This bracket hangs a battery floor and a payload from a drone's landing strut, a 20 mm tube that leans inward by 20° towards its top. Take the strut's axis, 6 mm below the floor's underside, as datum: the floor's M3 screws come down at 28 and 42 mm inboard, the owner's payload bolts on from below with an M4 screw at 18.3 mm inboard, and a cap closes round the strut from outboard with M3 screws 14 mm to each side. At 2 g the floor brings 35 N and the payload 65 N, and a hard landing pulls the strut outward with up to 200 N. The strut can't be drilled here, and 800 are made a year.

With no hole in the strut, friction has to carry 100 N. Two cap screws at 0.4 N m give about 1.3 kN, and two gripped sides at a friction of 0.15 hold 400 N. The same screws easily take the 200 N outward pull.

The head is 12 mm thick, which gives the M4 payload hole 8 mm of thread without breaking through to the floor. It is 34 mm wide for the cap's screws. Further inboard only a light load remains, so the bracket narrows to an arm 11 mm wide and 5 mm thick, tapped for the two floor screws.

The half-round seat and the cap's face are cut at 20°, so the top stays level under the floor. The face stops 0.3 mm short of the strut's axis to leave room for clamping. I mill it flat from both sides in 6061-T6, then cut the seat on an angle plate.

The model, in CadQuery:

```python
"""Tray bracket. Lies level, with its origin on the strut's axis."""

import math
import cadquery as cq

M3 = 3
M3_CORE = 2.5
M4 = 4
M4_CORE = 3.3
POCKET_R = 5
LEG_LEAN = 20
SKID_Y = 297
STRUT_D = 20
SLEEVE_D = 40
SKID_Z = SLEEVE_D / 2
SPLIT = 0.3  # each half of a split clamp stops short of the tube's middle by this
TRAY_Z = 344  # underside of the floor
BRACKET_T, BRACKET_W, BRACKET_EAR_X, BRACKET_HEAD = 12, 34, -10, -17
BRACKET_ARM_W, BRACKET_ARM_T, BRACKET_END, BRACKET_SCREWS = 11, 5, -47, (-28, -42)
BRACKET_CAP_SCREW = 14
BRACKET_THREAD = 6
BRACKET_CORE = 7
BRACKET_Z = TRAY_Z - BRACKET_T / 2
PAYLOAD_Y, PAYLOAD_THREAD, PAYLOAD_CORE = 163, 8, 10  # an M4 hard point under each bracket, 154 x 326, for the owner's rails or load
SIGNS = (-1, 1)


def tan(degrees):
    return math.tan(math.radians(degrees))


def strut_y(z):
    """How far a strut's axis lies from the centre at that height."""
    return SKID_Y - (z - SKID_Z) * tan(LEG_LEAN)


PAYLOAD_X = PAYLOAD_Y - strut_y(BRACKET_Z)


def blind_thread(part, plane, points, d, core, depth, core_depth):
    """A blind tapped hole, down from each point of the plane."""
    return (
        part.copyWorkplane(cq.Workplane(plane))
        .pushPoints(points)
        .hole(d, depth)
        .pushPoints(points)
        .hole(core, core_depth)
    )


BRACKET_CAP_SCREWS = [(s * BRACKET_CAP_SCREW, 0) for s in SIGNS]

# a strut, as the battery floor sees it
LEAN_SIN, LEAN_COS = math.sin(math.radians(LEG_LEAN)), math.cos(math.radians(LEG_LEAN))
STRUT = cq.Plane(origin=(0, 0, 0), xDir=(0, 1, 0), normal=(-LEAN_SIN, 0, LEAN_COS))
SPLIT_FACE = cq.Plane(
    origin=(-SPLIT * LEAN_COS, 0, -SPLIT * LEAN_SIN),
    xDir=(0, 1, 0),
    normal=(LEAN_COS, 0, LEAN_SIN),
)
UNDERSIDE = cq.Plane(origin=(0, 0, -BRACKET_T / 2), xDir=(1, 0, 0), normal=(0, 0, -1))

nose = BRACKET_T / 2 * tan(LEG_LEAN)
half = [(nose, BRACKET_W / 2), (BRACKET_EAR_X, BRACKET_W / 2), (BRACKET_HEAD, BRACKET_ARM_W / 2), (BRACKET_END, BRACKET_ARM_W / 2)]

bracket = (
    cq.Workplane("XY")
    .workplane(offset=-BRACKET_T / 2)
    .polyline(half + [(x, -y) for x, y in reversed(half)])
    .close()
    .extrude(BRACKET_T)
    .edges("|Z and (not >X)")
    .fillet(POCKET_R)
)

# the arm is thinner than the head
arm_x0, arm_x1 = BRACKET_END - 1, BRACKET_HEAD - POCKET_R
below_arm = (
    cq.Workplane("XY", origin=(0, 0, BRACKET_T / 2 - BRACKET_ARM_T))
    .center((arm_x0 + arm_x1) / 2, 0)
    .rect(arm_x1 - arm_x0, 2 * BRACKET_W)
    .extrude(-BRACKET_T)
)
beyond_split = cq.Workplane(SPLIT_FACE).rect(2 * BRACKET_W, 2 * BRACKET_W).extrude(BRACKET_W)
strut = cq.Workplane(STRUT).workplane(offset=-BRACKET_T).circle(STRUT_D / 2).extrude(2 * BRACKET_T)
bracket = bracket.cut(below_arm).cut(beyond_split).cut(strut)

bracket = blind_thread(bracket, SPLIT_FACE, BRACKET_CAP_SCREWS, M3, M3_CORE, BRACKET_THREAD, BRACKET_CORE)
bracket = (
    bracket.copyWorkplane(cq.Workplane("XY", origin=(0, 0, BRACKET_T / 2)))
    .pushPoints([(x, 0) for x in BRACKET_SCREWS])
    .hole(M3)
)
bracket = blind_thread(bracket, UNDERSIDE, [(PAYLOAD_X, 0)], M4, M4_CORE, PAYLOAD_THREAD, PAYLOAD_CORE)

result = bracket
```
